- Four of these push up the lift frame of an AGV, one from each crank.
- Datum: the crankshaft's axis. The lower pin circles it at 40 mm through 97°. The upper pin moves straight up, from 56 to 116 mm above the axis and 24 mm to one side.
- The pins are 85 mm apart and 16 mm in diameter. Each has a hardened journal 16 mm long between a collar and a clip.
- A screw head on the shaft's end, 16 mm across, reaches into the plane in which this part moves. With the lift down, the line between the pins passes 26 mm from the shaft's axis.
- Load: up to 6 kN of compression, in a stop with the load off centre.
- Slow swinging, no regular greasing.
- 1600 a year.

Stress is no issue here; wear and a near miss with the screw head are. I take 15 mm S355 plate, which leaves 1 mm of end float on the journals. Its eyes are reamed to 18 mm for wrapped PTFE composite bushes, which need no grease. They carry 6000/(16 × 15) = 25 MPa at most.

The eyes have a radius of 17 mm, which leaves 8 mm of steel round each bush. A bar of that full width would pass the screw head by 26 − 17 − 8 = 1 mm with the lift down. The middle is therefore 22 mm wide, for 7 mm of air, and runs into the eyes through 12 mm radii. It still sees only 6000/(22 × 15) = 18 MPa.

The outline is laser-cut. Both eyes are reamed in one set-up, since four unequal lengths would leave the frame resting on fewer cranks. Then the link is tumbled and blackened.

CAD program (build123d, mm):

```python
"""Lift link.

The origin is not the crankshaft's axis: it lies midway between the eyes, on one face. x runs through both eyes, z through the thickness.
"""

import math
from build123d import *

LINK = 85
EYE_R = 17
LINK_T = 15
BUSH_D = 18
UP = (Align.CENTER, Align.CENTER, Align.MIN)


def polar(radius, angle):
    return radius * math.cos(math.radians(angle)), radius * math.sin(math.radians(angle))


def circle_of(diameter, count, start=0):
    return [polar(diameter / 2, start + 360 * k / count) for k in range(count)]


def disc(diameter, z0, z1, at=((0, 0),), mode=Mode.ADD):
    with Locations(*[(x, y, z0) for x, y in at]):
        Cylinder(diameter / 2, z1 - z0, align=UP, mode=mode)


def bore(diameter, z0, z1, at=((0, 0),)):
    disc(diameter, z0, z1, at, Mode.SUBTRACT)


def outline(*points):
    """A polygon of (x, y) or, with a rounded corner, (x, y, radius)."""
    flat = [p[:2] for p in points]
    turning = sum(a[0] * b[1] - a[1] * b[0] for a, b in zip(flat, flat[1:] + flat[:1]))
    with BuildSketch() as shape:
        Polygon(*(flat if turning > 0 else flat[::-1]), align=None)
        for x, y, radius in (p for p in points if len(p) == 3):
            fillet(shape.vertices().sort_by_distance((x, y, 0))[0], radius)
    return shape.sketch


def turned(*points):
    """A solid of revolution about z, through (radius, z)."""
    with BuildPart() as part:
        revolve(Plane.XZ * outline(*points), Axis.Z)
    return part.part


def sink(tool, mouths, way):
    """Cuts a tool, drawn from z = 0 upward, into the part at each mouth."""
    with Locations(*[Plane(origin=m, z_dir=way).location for m in mouths]):
        add(tool, mode=Mode.SUBTRACT)


def lead_in(diameter, mouths, way, size=0.5):
    sink(turned((0, 0), (diameter / 2 + size, 0), (diameter / 2 - size, 2 * size), (0, 2 * size)), mouths, way)


def seat(diameter, thickness, at=((0, 0),)):
    """A reamed or bored hole through a plate that lies on z = 0, with a lead-in on each face."""
    bore(diameter, 0, thickness, at)
    lead_in(diameter, [(x, y, thickness) for x, y in at], (0, 0, -1))
    lead_in(diameter, [(x, y, 0) for x, y in at], (0, 0, 1))


waist = 22
with BuildPart() as part:
    with BuildSketch() as shape:
        Rectangle(LINK, waist)
        with Locations(*circle_of(LINK, 2)):
            Circle(EYE_R)
        fillet([v for v in shape.vertices() if abs(abs(v.Y) - waist / 2) < 0.01], 12)
    extrude(amount=LINK_T)
    seat(BUSH_D, LINK_T, circle_of(LINK, 2))

result = part.part
```
